The job is a front foot for a small crawler that is pushed forward over a toothed copper lane. Twenty of this hand are needed a year.

The datum is the front end of the body, on the axis of the foot's shank.

- A foil ear grips the shank from 0.3 to 2.4 mm behind the datum, over a sleeve with a 0.15 mm wall. The lane is live, and the other front foot stands on the opposite pole and is held by the same copper foil. So the sleeve runs from 0.6 mm ahead of the datum back over all of the wire that lies on the foil, and 0.6 mm past its cut end. The ear alone stops neither rolling nor sliding.
- Behind the ear, 1 mm of flat foil is free lengthwise, and several millimetres inward.
- At mid-stroke the body slopes 54° down toward the front. The foot must then touch the lane about 3.4 mm ahead of the datum and 4.3 mm below it. The slope changes by some 33° during a cycle.
- The teeth have a 7 mm pitch and are 0.72 mm high, with 7° ramps and 42° faces. The foot rides up the ramps, drops over the crests and holds against the faces.
- It bears 0.8 mN. The lane's thin tape must not be scratched.

A cut wire end pushed forward would dig into the tape, so this foot is turned up like a sledge runner. It is 0.4 mm copper wire, bent in a jig and tinned.

From the ear the wire runs 0.7 mm past the datum, bends 20° further down and continues for 1.5 mm. It then turns up through 152° on a 2.1 mm radius and ends in a 1.7 mm tip. So long an arc keeps a round surface on the lane while the body's slope changes by 33°.

The runner's outer radius is 2.3 mm. It rests on a tooth's rounded crest where the slope is still about 38°, steep enough to hold about three times the drag of a 7° ramp at a friction of 0.5.

Behind the ear the wire turns inward by 90° on a 0.6 mm radius, with 1 mm of straight. This hook lies on the foil in its sleeve and stops the foot from rolling, and its bend against the ear sets the depth.

The model, in CadQuery:

```python
"""Front skid. Turned up like a sledge runner, to ride up the ramps."""

import math

import cadquery as cq

EAR_L = 2.1
EAR_SET_BACK = 0.3
KINK_R = 2
SKID_D = 0.4
SKID_LAP, SKID_OVERHANG, SKID_KINK, SKID_LEG = EAR_SET_BACK + EAR_L, 0.7, 20, 1.5
RUNNER_R, RUNNER_ANGLE, RUNNER_TIP = 2.1, 152, 1.7
SKID_BENDS = [(KINK_R, -SKID_KINK, SKID_LEG), (RUNNER_R, RUNNER_ANGLE, RUNNER_TIP)]  # radius, angle upward, straight
HOOK_R, HOOK_ANGLE, HOOK_L = 0.6, 90, 1  # the shank turns inward behind its ear and lies in its sleeve on the foil, which sets its depth and roll


def hook_path(length):
    """A skid's shank, back from the ear's inner end, as it turns toward +y."""
    middle, end = [
        (-SKID_LAP - HOOK_R * math.sin(a), HOOK_R * (1 - math.cos(a)))
        for a in (math.radians(HOOK_ANGLE / 2), math.radians(HOOK_ANGLE))
    ]
    return (
        cq.Workplane("XY")
        .moveTo(-SKID_LAP, 0)
        .threePointArc(middle, end)
        .polarLine(length, 180 - HOOK_ANGLE)
        .wire()
    )


def foot_path(start, overhang, bends):
    """A foot: its shank along x, then each bend and the straight after it."""
    path = cq.Workplane("XZ").moveTo(start, 0).lineTo(overhang, 0)
    heading = 0
    for radius, angle, straight in bends:
        chord = 2 * radius * math.sin(math.radians(abs(angle) / 2))
        direction = math.radians(heading + angle / 2)
        heading += angle
        path = path.tangentArcPoint(
            (chord * math.cos(direction), chord * math.sin(direction))
        ).polarLine(straight, heading)
    return path.wire()


section = cq.Workplane("YZ", origin=(-SKID_LAP, 0, 0)).circle(SKID_D / 2)
hook = section.sweep(hook_path(HOOK_L))

foot = (
    cq.Workplane("YZ", origin=(-SKID_LAP, 0, 0))
    .circle(SKID_D / 2)
    .sweep(foot_path(-SKID_LAP, SKID_OVERHANG, SKID_BENDS))
)

result = hook.union(foot)
```
